A robot's base is wrapped in a round cover of 6 mm plates, and this part joins two plates behind their upright seam. Measured from the drum's axis and the floor, the plates' inner face has a radius of 279 mm. Each plate has two 7 mm holes for M6 screws, 4° from the seam, at heights of 372 and 410 mm. The plates come off for cable service, when nobody can reach behind them to hold a nut. Inside, cables glide along the plates, and their clamps sweep past at a radius of 270 mm above height 399. There are three seams on a robot, so 4,500 parts are needed a year.

The screws can only be driven from outside, so the strap itself must hold the threads. It is a mild steel plate, laser-cut and pressed in a die to an outer radius of 279 mm so that it lies flat against both plates. The blank is about 63 mm long, too short for plate rolls. Steel suits threads that are undone at every service.

At 6 mm thick it gives an M6 thread six turns. An M6 × 12 screw through the 6 mm cover then ends flush with the strap's inner face, where cables move. The inner face lies at radius 273, which leaves 3 mm to the passing clamps. But the strap stands 6 mm out from the cover, and cables glide over its edges. All round the inner face they are rounded to a radius of 2 mm before plating, since sharp ones can wear through the cables' covering.

The strap spans 13° and reaches from height 360 to 422. That puts about 12 mm of metal between each thread's centre and the nearest edge. The four threads are tapped in a jig after pressing, so that they match the plates' holes. Zinc plating protects the threads without filling them as paint would.

CAD program (CadQuery, mm):

```python
"""Drum strap."""

import math
import cadquery as cq

DRUM_R, DRUM_T = 285, 6  # the wall, on which the cable loops of axis 1 glide
STRAP_ARC, STRAP_T, STRAP_Z, STRAP_SCREW_Z, STRAP_SCREW_ANGLE = 13, 6, (360, 422), (372, 410), 4
STRAP_EDGE_R = 2  # all round the inner face, where cables glide over the edges


def polar(r, angle):
    return r * math.cos(math.radians(angle)), r * math.sin(math.radians(angle))


def make_drum_strap():
    r, middle = DRUM_R - DRUM_T, -STRAP_ARC / 2
    low, high = STRAP_Z
    part = (
        cq.Workplane("XZ")
        .polyline([(r - STRAP_T, low), (r, low), (r, high), (r - STRAP_T, high)])
        .close()
        .revolve(STRAP_ARC, (0, 0, 0), (0, -1, 0))
    )
    inner = (*polar(r - STRAP_T, middle), sum(STRAP_Z) / 2)
    part = part.faces(cq.selectors.NearestToPointSelector(inner)).edges().fillet(STRAP_EDGE_R)
    for way in (-1, 1):
        angle = middle + way * STRAP_SCREW_ANGLE
        side = cq.Plane(origin=(*polar(r, angle), 0), xDir=(0, 0, 1), normal=(*polar(1, angle), 0))
        screws = (
            cq.Workplane(side)
            .pushPoints([(z, 0) for z in STRAP_SCREW_Z])
            .circle(6 / 2)
            .extrude(-(STRAP_T + 2.5))
        )
        part = part.cut(screws)
    return part


result = make_drum_strap()
```
